Left and right legs of a conveyor on castors need a tie low down, one for the front pair and one for the rear, or 60 a year. It runs level between two upright 40 mm tubes whose axes are 880 mm apart, and its axis meets theirs; at the same height a 33.7 mm rail leaves each tube at a right angle, both toward the same side, starting 12 mm from the tube's axis, and on the rear tie a 20 mm cable conduit, 790 mm long, lies along the top. If a 150 mm wheel under 750 N meets a 10 mm sill while the machine is rolled sideways, the floor pushes that leg with 750 x 37.4 / 65 = 430 N, up to 570 mm below the tie, which is also hosed daily at 80 °C.

Round tube sheds water and has no ledge for crumbs, so the tie is sawn from 33.7 x 2 mm stainless 304 tube. If it alone had to resist the push at the wheel, it would see 430 x 570 = 245,000 N mm; divided by its 1,490 mm³ that is 164 N/mm², still below the yield of 304 at about 210.

Both ends are notched with a 40 mm cutter to fit the legs, and reach to 12 mm from the legs' axes. On the side where the other rails leave, these horns would run into them, so they are coped with a 35 mm cutter, which leaves about 0.6 mm round the 33.7 mm rail.

Welding closes both ends. A 3 mm vent in the middle of the underside lets the hot air out then. It can't stay open in use: when the tie cools from 80 to 20 °C after hosing, its 0.58 litres of air shrink by 17%, which can draw in 0.1 litre of dirty water, and with no second opening to let air in, little of it runs out again. The 3 mm hole is therefore welded shut and ground flush once all other welds on the tie, the conduit's among them, have cooled. The program shows the tie as it goes to the welder, with the hole still open.

The part in build123d (millimetres):

```python
"""Cross rail. Its horns at -y are coped for the side rails."""

from build123d import *

SIDES = (-1, 1)
LEG_Y = 440
LEG_D = 40
RAIL_D = 33.7
RAIL_WALL = 2
RAIL_HORN, RAIL_COPE, VENT_D = 12, 35, 3  # a rail ends so far from the leg's axis; its vent points down and is welded shut last
LOW, HIGH = (Align.CENTER, Align.CENTER, Align.MIN), (Align.CENTER, Align.CENTER, Align.MAX)


def outward(side, x, y, z):
    """A place at (x, side * y, z) whose z axis points along y: to +y for side 1, to -y for side -1."""
    return Pos(x, side * y, z) * Rot(-side * 90, 0, 0)


def notched_tube(centres):
    """A rail along x, notched at both ends for legs that stand so far apart."""
    with BuildPart() as part:
        with BuildSketch(Plane.YZ):
            Circle(RAIL_D / 2)
            Circle(RAIL_D / 2 - RAIL_WALL, mode=Mode.SUBTRACT)
        extrude(amount=centres / 2 - RAIL_HORN, both=True)
        with GridLocations(centres, 0, 2, 1):
            Hole(LEG_D / 2)
        Cylinder(VENT_D / 2, RAIL_D, align=HIGH, mode=Mode.SUBTRACT)
    return part.part


with BuildPart() as part:
    add(notched_tube(2 * LEG_Y))
    with Locations(*[outward(-1, side * LEG_Y, 0, 0) for side in SIDES]):
        Cylinder(RAIL_COPE / 2, LEG_D, align=LOW, mode=Mode.SUBTRACT)

result = part.part
```
